A fan-cooled 370 W motor needs a frame that holds its stator, joins its two end shields and sheds its heat. Distances run from the front joint.

- Stator: steel, 110.1 mm across, from 22.5 to 92.5 mm, with a 6 mm wide notch along its top. It must not turn under 2.5 Nm, even hot.
- Front shield: 108 mm spigot. Rear shield: 110 mm spigot, joint at 115 mm. Each spigot is 3 mm long, and each shield has four M5 holes on 128, one at the top.
- Terminal box: seat 69 mm above the axis, centred at 39 mm, 67 mm long and 84 wide; four M4 on 54 x 59. Six leads rise to it from the front end winding. Inside it, a terminal board takes two M4 at 39 mm, 9 mm either side of the axis, and the earth wire one M4 in the frame itself, at 61 mm and 9 mm to the left, seen from the fan.
- Cowl: 69.5 mm inside radius, from 106 mm on. It blows air forward along the frame.
- Rating plate: on the left, seen from the fan, 67 mm from the axis; two M3, 60 mm apart lengthwise, centred at 57.5 mm.
- Feet, if fitted: on either side, 55 mm out from the axis; four M6, 48 mm apart lengthwise and 81 in height, centred at 57.5 mm.
- Air gap: 0.3 mm, so the shields must be true to the stator.
- Dust and hosing; 4,000 a year.

Heat and alignment govern this frame. **A380, pressure die-cast**, conducts well and forms the fins in one shot, and 4,000 a year pays for the die.

- **Fins** run lengthwise, as the air does. Those on each side are parallel, so that four slides can draw off them. They reach about 68 mm from the axis and stay inside the cowl.
- **Bore.** It is 110 mm from the rear and 108 mm in front, so the stator stops against a step. The barrel round the stator is 4 mm thick.
- **Stator grip.** The core is shrunk in 0.1 mm tight. Aluminium outgrows steel by about 11 millionths per kelvin, so 0.1 / (110 x 0.000011) = 83 K of warming would free it. An M4 set screw in the core's notch then keeps it from turning.
- **Shield bolts.** Their nuts sit between cast cheeks, on a flat that stops them turning. At the front top the terminal seat is in a nut's way, so that bolt has a blind thread.
- **Leads** pass through two 11 mm holes ahead of the core. These are drilled 9 mm deep from the top of the barrel, and deburred. At 8 mm they would stop up to 0.3 mm short of the bore at their outer edges and leave a sharp lip beside the leads.

The model, in build123d:

```python
"""Motor frame. z runs along the axis toward the fan, with the front joint at z = 31; y is up."""

from math import cos, radians, sin
from build123d import *

STOCK, EDGE = 0.5, 0.4  # machining stock on die castings; chamfer of turned edges
PITCH = {3: 0.5, 4: 0.7, 5: 0.8, 6: 1, 8: 1.25, 16: 1.5, 20: 1.5}
UP, DOWN = (0, 0, 1), (0, 0, -1)


class Holes:
    """Holes of one size and direction; thread: the tapped length."""
    def __init__(self, places, way, d, depth, thread=0):
        self.places, self.way, self.d, self.depth, self.thread = places, way, d, depth, thread


def polar(radius, angle):
    return radius * cos(radians(angle)), radius * sin(radians(angle))


def circle_of(d, count, start, z):
    return [(*polar(d / 2, start + 360 * k / count), z) for k in range(count)]


FRAME_START, FRAME_END, BARREL_R, FIN_PITCH, LUG_CIRCLE, LUG = 31, 146, 59, 8.7, 128, 8
FRAME_MID, FRAME_LONG = (FRAME_START + FRAME_END) / 2, FRAME_END - FRAME_START
PAD_X = 55
PAD_Y = 40.5
PAD_PITCH = 48
PLATE_X = 67
PLATE_PITCH = 60
CORE_D = 110
CORE_LONG = 70
CORE_NOTCH = 53.9
CORE_START = FRAME_MID - CORE_LONG / 2
FRAME_STEP = 108
DECK_Y, DECK_Z, DECK = 69, 70, (67, 84)  # the pad under the terminal box
LUG_HOLES = {z: Holes(circle_of(LUG_CIRCLE, 4, 0, z), way, 5.5, LUG + 1) for z, way in ((FRAME_START, DOWN), (FRAME_END, UP))}
FRONT_LUGS = LUG_HOLES[FRAME_START].places
FRAME_HOLES = [Holes([FRONT_LUGS[k] for k in (0, 2, 3)], UP, 5.5, LUG + 1), Holes(FRONT_LUGS[1:2], UP, 5, 14.5, 12.5), Holes(LUG_HOLES[FRAME_END].places, DOWN, 5.5, LUG + 1)]
PAD_TAPS = [Holes([(s * PAD_X, y, FRAME_MID + z * PAD_PITCH / 2) for y in (-PAD_Y, PAD_Y) for z in (-1, 1)], (-s, 0, 0), 6, 12, 10) for s in (-1, 1)]
PLATE_TAPS = Holes([(-PLATE_X, 0, FRAME_MID + z * PLATE_PITCH / 2) for z in (-1, 1)], (1, 0, 0), 3, 8.5, 7)
BOX_SCREWS, BOARD_SCREWS, LEAD_WAYS = [(x, y) for x in (-27, 27) for y in (-29.5, 29.5)], [(0, -9), (0, 9)], [(-23, -13), (-23, 13)]
EARTH_SCREW = (22, -9)  # in the frame itself, beside the board
DECK_TAPS = Holes([(y, DECK_Y, DECK_Z + x) for x, y in [*BOX_SCREWS, *BOARD_SCREWS, EARTH_SCREW]], (0, -1, 0), 4, 10, 8.5)
LEAD_HOLES = Holes([(y, BARREL_R, DECK_Z + x) for x, y in LEAD_WAYS], (0, -1, 0), 11, 9)  # right through, at their outer edges too; deburred
CORE_TAP = Holes([(0, CORE_NOTCH + 6, DECK_Z + 10)], (0, -1, 0), 4, 8, 6.5)  # a set screw keys the stator when the frame is hot


def outline(points):
    """A face through the points; a third number rounds that corner."""
    with BuildSketch() as flat:
        with BuildLine():
            Polyline([p[:2] for p in points], close=True)
        make_face()
        for x, y, radius in (p for p in points if len(p) == 3):
            fillet(flat.vertices().sort_by_distance((x, y, 0))[0], radius)
    return flat.sketch


def revolved(points, on=Plane.XY):
    """The solid of a section (r, z), turned about the plane's normal."""
    with BuildPart() as solid:
        with BuildSketch(Plane(on.origin, on.x_dir, -on.y_dir)):
            add(outline(points))
        revolve(axis=Axis(on.origin, on.z_dir))
    return solid.part


def steps(z, *rows, bore=False):
    """The profile (r, z) of diameters in a row, each (d, where it ends), with chamfers on the edges that stand out; a cone also has the d at its end."""
    along, out, points = EDGE if rows[-1][1] > z else -EDGE, -1 if bore else 1, []
    before = rows[0][0] - 2 * out
    for (d, end, *cone), after in zip(rows, [*(row[0] for row in rows[1:]), rows[-1][0] - 2]):
        last = cone[0] if cone else d
        points += [(d / 2 - out * EDGE, z), (d / 2, z + along)] if out * (d - before) > 4 * EDGE and not cone else [(d / 2, z)]
        points += [(d / 2, end - along), (d / 2 - EDGE, end)] if d - after > 4 * EDGE and not (bore or cone) else [(last / 2, end)]
        z, before = end, last
    return list(dict.fromkeys(points))


def within(profile, on=Plane.XY):
    """All between a profile and its axis: a shaft, or the room of a bore."""
    return revolved([(0, profile[0][1]), *profile, (0, profile[-1][1])], on)


def ring(inner, outer, z, high, on=Plane.XY):
    return revolved([(inner / 2, z), (outer / 2, z), (outer / 2, z + high), (inner / 2, z + high)], on)


def drilled(*groups):
    """The room of holes: threads at their major diameter, the core drill beyond."""
    return [Solid.make_cylinder(d / 2, depth + STOCK, Plane(place, z_dir=h.way).offset(-STOCK)) for h in groups for place in h.places
            for d, depth in ([(h.d, h.thread), (h.d - PITCH[h.d], h.depth)] if h.thread else [(h.d, h.depth)])]


def drafted(on, face, high, taper, corner=0):
    """A flat shape raised from a plane, with draft."""
    with BuildPart() as block:
        extrude(face, amount=high, dir=UP)
        draft(block.faces().filter_by(Axis.Z, reverse=True), Plane.XY, taper)
        if corner:
            fillet(block.edges().group_by(Axis.Z)[1], corner)
    return on.location * block.part


def rib(on, at, long, wide, high, taper=1.5, corner=0):
    return drafted(on, Pos(at) * Face.make_rect(long, wide), high, taper, corner)


SIDE_FINS = [67, 67, 65, 62, 54, 50, 43]  # how far each reaches, from the middle one outward
TOP_FINS, FIN_CREST = [67, 67, 65, 62], [(FRAME_LONG / 2, 4.5), (40, 0, 60)]
FRAME_BORED = steps(FRAME_END, (CORE_D, CORE_START), (FRAME_STEP, FRAME_START), bore=True)


def fin(on, at, long, high):
    """Its crest falls away toward both ends of the frame."""
    with BuildPart() as blade:
        add(rib(Plane.XY, at, long, 3.4, high, 2))
        with BuildSketch(Plane.XZ):
            add(outline([(-FRAME_LONG / 2, -1), (FRAME_LONG / 2, -1), *((s * x, high - fall, *r) for s in (1, -1) for x, fall, *r in FIN_CREST[::s])]))
        extrude(amount=BARREL_R, both=True, mode=Mode.INTERSECT)
    return on.location * blade.part


def motor_frame_casting():
    start, end = FRAME_START - STOCK, FRAME_END + STOCK
    deck = Plane((0, DECK_Y + 2, DECK_Z), UP, (0, -1, 0))
    sides = [Plane((0, 0, FRAME_MID), UP, (s, 0, 0)) for s in (-1, 1)]
    below, above = (Plane((0, 47 * s, FRAME_MID), UP, (0, s, 0)) for s in (-1, 1))
    with BuildPart() as frame:
        add(rib(above, (DECK_Z - FRAME_MID, 0), DECK[0] + 1.2, DECK[0], DECK_Y + STOCK - 47, 1))
        for side in sides:
            add(rib(side.offset(30), (DECK_Z - FRAME_MID, side.y_dir.Y * (DECK_Y - 4.1)), DECK[0] + 0.2, 9, DECK[1] / 2 - 30, 1))
        with BuildSketch(deck):
            add(deck_opening())
        extrude(amount=22, taper=1.5, mode=Mode.SUBTRACT)
        add(ring(2, 2 * BARREL_R, start, end - start))
        for side in sides:
            for k in range(-6, 7):
                root = (54 ** 2 - (k * FIN_PITCH) ** 2) ** 0.5
                add(fin(side.offset(root), (0, k * FIN_PITCH), FRAME_LONG - (10 if k else 44), SIDE_FINS[abs(k)] - root))
            add([rib(side.offset(26), (z * PAD_PITCH / 2, y), 20, 15, PAD_X - 26, 1.5, 2) for y in (-PAD_Y, PAD_Y) for z in (-1, 1)])  # pads for feet
        add([within([(4, -11), (3.5, 0)], Plane(p, z_dir=(-1, 0, 0))) for p in PLATE_TAPS.places])
        for k in range(-3, 4):
            add(fin(below, (0, k * FIN_PITCH), FRAME_LONG - (10 if k else 44), TOP_FINS[abs(k)] - 47))
            add(fin(above, (33 if k else 24.5, k * FIN_PITCH), 39 if k else 22, TOP_FINS[abs(k)] - 47))
        for a in range(0, 360, 90):  # a flat between two cheeks keeps each nut from turning
            seat = Plane((*polar(56, a), FRAME_MID), UP, polar(1, a))
            add(rib(seat, (0, 0), FRAME_LONG - 10, 8, 3.9, 5))
            for x in (FRAME_LONG / 2 - LUG - 4, LUG + 4 - FRAME_LONG / 2)[:1 if a == 90 else 2]:
                add([rib(seat, (x, 0), 9.5, 14, 3.9), *(rib(seat, (x, y), 10, 3.4, 10, 2) for y in (-6.7, 6.7))])
        for z in (start, end - LUG - STOCK):
            with BuildSketch(Plane.XY.offset(z)):
                add(lugs())
            extrude(amount=LUG + STOCK)
        add(rib(above, (FRAME_START + 11 - FRAME_MID, 0), 14, 9.5, DECK_Y - 47.3, 2, 2))  # blind boss for the top bolt
        add([within([(4.5, STOCK), (5.2, -14)], Plane(p, z_dir=(0, 1, 0))) for p in DECK_TAPS.places[4:]])
        add(within([(53.7, start), (53.3, CORE_START + STOCK), (53.9, CORE_START + STOCK), (54.75, end)]), mode=Mode.SUBTRACT)
    return frame.part


def deck_opening():
    with BuildSketch() as flat:
        Rectangle(59, 58)
        with Locations(BOX_SCREWS):
            Circle(4.4, mode=Mode.SUBTRACT)
        fillet(flat.vertices(), 1.5)
    return flat.sketch


def lugs():
    with BuildSketch() as flat:
        with PolarLocations(0, 4):
            add(outline([(55, -6), (68.8, -5, 3.5), (68.8, 5, 3.5), (55, 6)]))
    return flat.sketch


with BuildPart() as frame:
    add(motor_frame_casting())
    with Locations((0, 0, FRAME_MID)):
        Box(3 * DECK_Y, 2 * DECK_Y, FRAME_LONG, mode=Mode.INTERSECT)  # both ends and the deck are faced
    add([within(FRAME_BORED), *drilled(*FRAME_HOLES, *PAD_TAPS, PLATE_TAPS, DECK_TAPS, CORE_TAP, LEAD_HOLES)], mode=Mode.SUBTRACT)

result = frame.part
```
